This is the flat lid of a robot's corner cover, at the two corners where a safety scanner looks out just above it. Datum: the centre of the corner's 100 mm radius.

The cover's wall below is 1.5 mm sheet. It follows the corner at a radius of 98.5, with edging flush at 100, and runs 21.5 past the datum on both sides. The next covers begin at 22. The scanner's round head is 70 mm across and comes up through the lid, 27 outward from the datum along both axes. For service the whole cover lifts straight up over the head. The lid should keep hands and dirt out of the scanner bay. The cover is painted and visible. Quantity: 200 a year.

A lid with one hole is a plain laser job. I take 1.52 mm DC01, the same gauge as the wall, so the two weld together without one burning through first, and it paints well.

The outline follows the body: a 121.5 mm square with one corner rounded to 100. It ends flush with the edging and leaves a 0.5 mm seam to each neighbour.

The hole is 74 mm, centred on the scanner. That leaves 2 mm round the head, enough to lift the cover off without scraping it and too little for a finger. The narrowest metal is then 11.5 mm, along the two inner edges. It is the weakest place, but the lid carries nothing except a passing hand.

The part in CadQuery (millimetres):

```python
"""Scanner top."""

import cadquery as cq

SKIN = 1.52
CORNER_R = 100
CORNER_LEG = 21.5
SCANNER_OUT = 27
SCANNER_HEAD = 70

top = (
    cq.Workplane("XY")
    .moveTo(-CORNER_LEG, -CORNER_R)
    .lineTo(0, -CORNER_R)
    .tangentArcPoint((CORNER_R, 0), relative=False)
    .lineTo(CORNER_R, CORNER_LEG)
    .lineTo(-CORNER_LEG, CORNER_LEG)
    .close()
    .extrude(SKIN)
    .faces(">Z")
    .workplane(origin=(SCANNER_OUT, -SCANNER_OUT, 0))
    .hole(SCANNER_HEAD + 4)
)

result = top
```
